Please design the one-way door of a robot vacuum's dust bin. It lies on a flat polycarbonate roof, over a window 48 mm wide and 10 mm from front to rear. The roof goes on for 4.9 mm in front of the window, 3 mm at each side and much further behind it. While the robot cleans, air and dirt come up through the window and must push the door open easily; 17 mm are free above. When the docking station empties the bin, it sucks from below with up to 20 kPa, and the door must stay shut and not be pulled through. Hair, grit and damp dust pass all the time. It has to fall shut by itself. One per robot, 200,000 a year.

Opening easily asks for thin rubber and holding 20 kPa asks for thick, so the flap has both. EPDM stands damp dirt, and a shut mould that parts on the flat face makes it in one piece.

The flap is 52 × 16.5 mm. Its front 4.5 mm are bonded to the roof. Then a web 0.8 mm thick crosses the first 3 mm of the window and acts as the hinge. The rest is a plate 2 mm thick, which overlaps the window by 2 mm at the sides and rear.

Across the 10 mm window the web sees about 0.2 N mm per mm, or 2 MPa. The plate should sag by one to two millimetres, which is to be tested. A flap of 0.8 mm throughout would be (2 / 0.8)³ = 16 times as limp there, and would be drawn through. A 0.5 mm round eases the step between the two.

The part in CadQuery (millimetres):

```python
"""Throat flap. It lies on the roof at z = 0 with its front toward -y; the window runs from y = -5.5 to y = 4.5, and from x = -24 to x = 24."""

import cadquery as cq

THROAT_X = 25.0

FLAP = (-THROAT_X - 1, THROAT_X + 1, -10.0, 6.5)
FLAP_T, FLAP_WEB, FLAP_STEP = 2.0, 0.8, -2.5  # the plate that bears the dock's suction, the web on which it hinges, and where they meet

x0, x1, y0, y1 = FLAP
section = [(y0, 0), (y1, 0), (y1, FLAP_T), (FLAP_STEP + 0.5, FLAP_T), (FLAP_STEP, FLAP_WEB), (y0, FLAP_WEB)]
step = cq.selectors.BoxSelector((-1, FLAP_STEP - 0.1, FLAP_WEB - 0.1), (1, FLAP_STEP + 0.6, FLAP_T + 0.1))

result = (  # bonded along its front edge
    cq.Workplane("YZ", origin=(x0, 0, 0))
    .polyline(section)
    .close()
    .extrude(x1 - x0)
    .edges(step)
    .fillet(0.5)
    .edges("|Z")
    .fillet(2)
)
```
